In a drone's electronics bay the flight controller stands above the power board. It needs a carrier.

Measured from the board's centre:

- Support: four M3 spacers at (±30, ±30), 13 mm above the board. Button-head screws go in from above.
- Load: a 60 g controller, 84 x 44 mm, on four self-adhesive foam pads, 12 x 12 mm, at (±33, ±14).
- Neighbours: live battery terminals at the carrier's height. Their nearest faces lie 56.5 mm out along the directions 30 and 150 degrees from +x, each group 31 mm wide.
- Motion: rotor vibration and 4 g landings.
- The bay is sealed but may be damp.
- 250 a year.

The load is tiny: 60 g at 4 g is 2.4 N over four spacers. What matters is the live metal close by. A sheet-metal tray could short the terminals if it worked loose, so I use phenolic laminate, 1.5 mm thick.

It measures 88 x 72 mm. The length carries the pads, which reach 39 mm from the centre, and covers the controller with 2 mm over at each end. The width leaves 6 mm from each screw's centre to the edge. Corners of 6 mm radius keep the tray about 2.6 mm short of the terminals.

Four 3.4 mm holes match the spacers. The pads need a plain flat face, so there are no other features.

At this volume a router cuts outline and holes from sheet without tooling. The piece is too small for a vacuum bed, so it is held down with tape.

The model, in CadQuery:

```python
"""Controller tray. The origin is over the board's centre; z = 0 is the tray's underside, 13 mm above the board."""

import cadquery as cq

SIDES = (1, -1)
CLEAR_M3 = 3.4
TRAY_SIZE = (88, 72, 1.5)
BOARD_SCREWS = [(sx * 30, sy * 30) for sx in SIDES for sy in SIDES]

result = (
    cq.Workplane("XY")
    .box(*TRAY_SIZE, centered=(True, True, False))
    .edges("|Z")
    .fillet(6)
    .faces(">Z")
    .workplane(origin=(0, 0, 0))
    .pushPoints(BOARD_SCREWS)
    .hole(CLEAR_M3)
)
```
